This gear makes the last step but one in a small servo and drives the output wheel. Heights in mm from its resting face, a 1.9 mm collar on the gear below.

Requirements:
- Free on a fixed, hardened 1.2 mm pin, with the cover as upper limit at 9.05.
- Driven by an acetal pinion: 7 teeth, module 0.4, 25°, shift 0.2, tip radius 1.86, from −0.3 to 3.15, centres 6.4. Reduction 25:7. That pinion's own wheel turns below −0.3.
- Drives the output wheel: 18 teeth, module 0.55, 22.5°, tip radius 5.43, from 3.4 to 8.75, centres 7.0. Reduction 18:7.
- Stall torque 0.118 N m, 55 N at the output wheel's teeth; 171 rpm.
- Greased, damp air, up to 60 °C; light, since it flies.
- 100,000 pieces a year.

The hardest point is the small pinion: 7 teeth carrying 55 N. It gets the output wheel's whole 5.35 mm of width and a positive shift of 0.25 modules, which thickens the teeth at the root. Each root is one full arc, with no sharp corner. I estimate 54 MPa there at stall. Unfilled acetal yields at 67 at room temperature, which is a small margin, but at only about 45 to 50 at 60 °C. On this estimate the teeth are 4 to 9 MPa too weak for a hot stall. Unless a stall test at 60 °C shows that they hold, the gear must be moulded in unfilled PEEK, which keeps about 80 MPa at that heat, in a cavity cut for its shrinkage.

The 25-tooth wheel below is 2.95 mm wide. It stays inside its driver's length and ends 0.45 mm under the output wheel.

Wheel and pinion are one injection moulding, 8.85 mm tall, which leaves 0.2 mm of end play. The bore runs the full height with 0.04 mm of play, so the long gear cannot tip much on its pin. The pinion's top edge is chamfered by 0.2 mm so the output wheel slides on easily at assembly. Three gate dimples lie in the wheel's underside, clear of the collar.

The model, in build123d:

```python
"""Third gear."""

from collections import namedtuple
from math import acos, cos, pi, radians, sin, tan
from build123d import *

LEAD_IN = 0.3
EDGE = 0.1  # small chamfers
Stage = namedtuple("Stage", "centres module angle pinion wheel shift pinion_tip wheel_tip backlash clearance toward")
STAGE_2 = Stage(6.4, 0.3, 20, 8, 34, 0.45, 1.61, 5.35, 0.03, 0.16, 0)
STAGE_3 = Stage(STAGE_2.centres, 0.4, 25, 7, 25, 0.2, 1.86, 5.27, 0.04, 0.16, 180)
STAGE_4 = Stage(7.0, 0.55, 22.5, 7, 18, 0.25, 2.6, 5.43, 0.055, 0.16, 180)
GEAR_3_Z, GEAR_3_FACE, GEAR_3_TOP = 18.2, 2.95, 27.05
THRUST_D, THRUST_H, TOOTH_LEAD_IN = 1.9, 0.1, 0.2  # collar and chamfer on each compound gear's pinion
DIMPLES, DIMPLE_D, DIMPLE_DEPTH = 3, 1.1, 0.3  # for the stubs of each gear's gates
GEAR_3_GATE_R = 2.4
LONG_PIN_D = 1.2
GEAR_PLAY = 0.04
ON_BASE = (Align.CENTER, Align.CENTER, Align.MIN)


def polar(r, angle):
    return (r * cos(angle), r * sin(angle))


def involute(angle):
    return tan(angle) - angle


def base_radius(stage, teeth):
    return stage.module * teeth / 2 * cos(radians(stage.angle))


def pinion_spread(stage):
    """Half the angle of a pinion's tooth on its base circle."""
    return (pi / 2 + 2 * stage.shift * tan(radians(stage.angle))) / stage.pinion + involute(radians(stage.angle))


def wheel_spread(stage):
    teeth = stage.pinion + stage.wheel
    working_angle = acos(base_radius(stage, teeth) / stage.centres)
    return (pi + teeth * (involute(working_angle) - stage.backlash / stage.centres / 2) - stage.pinion * pinion_spread(stage)) / stage.wheel


def gear_outline(stage, teeth, spread, tip, mating_tip, first):
    """Involute spur teeth, each root one arc that is tangent to both flanks; the first tooth stands at that angle."""
    base, pitch = base_radius(stage, teeth), 2 * pi / teeth
    slope = lambda r: acos(min(base / r, 1))
    half = lambda r: spread - involute(slope(r))
    gap = lambda r: pitch / 2 - half(r)
    root = lambda r: r * (cos(slope(r)) - sin(gap(r))) / cos(slope(r) + gap(r))
    foot = tip
    while root(foot) > stage.centres - mating_tip - stage.clearance * stage.module:
        foot -= 0.002
    flank = [base / cos(slope(foot) + k * (slope(tip) - slope(foot)) / 4) for k in range(5)]
    flank[0] = foot
    with BuildSketch() as outline:
        with BuildLine():
            for k in range(teeth):
                middle = radians(first) + k * pitch
                for side in (-1, 1):
                    for radii in (flank[:3], flank[2:]):
                        ThreePointArc(*[polar(r, middle + side * half(r)) for r in radii])
                Line(polar(tip, middle - half(tip)), polar(tip, middle + half(tip)))
                ThreePointArc(polar(foot, middle + half(foot)), polar(root(foot), middle + pitch / 2), polar(foot, middle + pitch - half(foot)))
        make_face()
    return outline.sketch


def pinion_outline(stage):
    return gear_outline(stage, stage.pinion, pinion_spread(stage), stage.pinion_tip, stage.wheel_tip, stage.toward)


def wheel_outline(stage):
    return gear_outline(stage, stage.wheel, wheel_spread(stage), stage.wheel_tip, stage.pinion_tip, stage.toward + 180 + 180 / stage.wheel)


def socket(d, depth, lead_in=LEAD_IN / 2):
    """The room of a flat-bottomed hole with a lead-in, from z = 0 upward."""
    with BuildPart() as room:
        with BuildSketch(Plane.XZ):
            Polygon((0, 0), (d / 2 + lead_in, 0), (d / 2, lead_in), (d / 2, depth), (0, depth), align=None)
        revolve(axis=Axis.Z)
    return room.part


wheel = STAGE_3
face = GEAR_3_FACE
pinion = STAGE_4
height = GEAR_3_TOP - GEAR_3_Z
pin_d = LONG_PIN_D
gate_r = GEAR_3_GATE_R
hub = None
recess = None

tip, top = pinion.pinion_tip, height - THRUST_H
with BuildPart() as gear:
    extrude(pinion_outline(pinion), amount=top)
    with BuildSketch(Plane.XZ):
        Polygon((tip + EDGE, top), (tip + EDGE, top - TOOTH_LEAD_IN - EDGE), (tip - TOOTH_LEAD_IN, top), align=None)
    revolve(axis=Axis.Z, mode=Mode.SUBTRACT)
    Cylinder(THRUST_D / 2, height, align=ON_BASE)
    extrude(wheel_outline(wheel), amount=face)
    if hub:
        Cylinder(hub[0] / 2, hub[1], align=ON_BASE)
    if recess:
        Cylinder(recess[0] / 2, recess[1], align=ON_BASE, mode=Mode.SUBTRACT)
    with Locations((0, 0, recess[1] if recess else 0)):
        add(socket(pin_d + GEAR_PLAY, height, EDGE), mode=Mode.SUBTRACT)
    with PolarLocations(gate_r, DIMPLES):
        Cylinder(DIMPLE_D / 2, DIMPLE_DEPTH, align=ON_BASE, mode=Mode.SUBTRACT)

result = gear.part
```
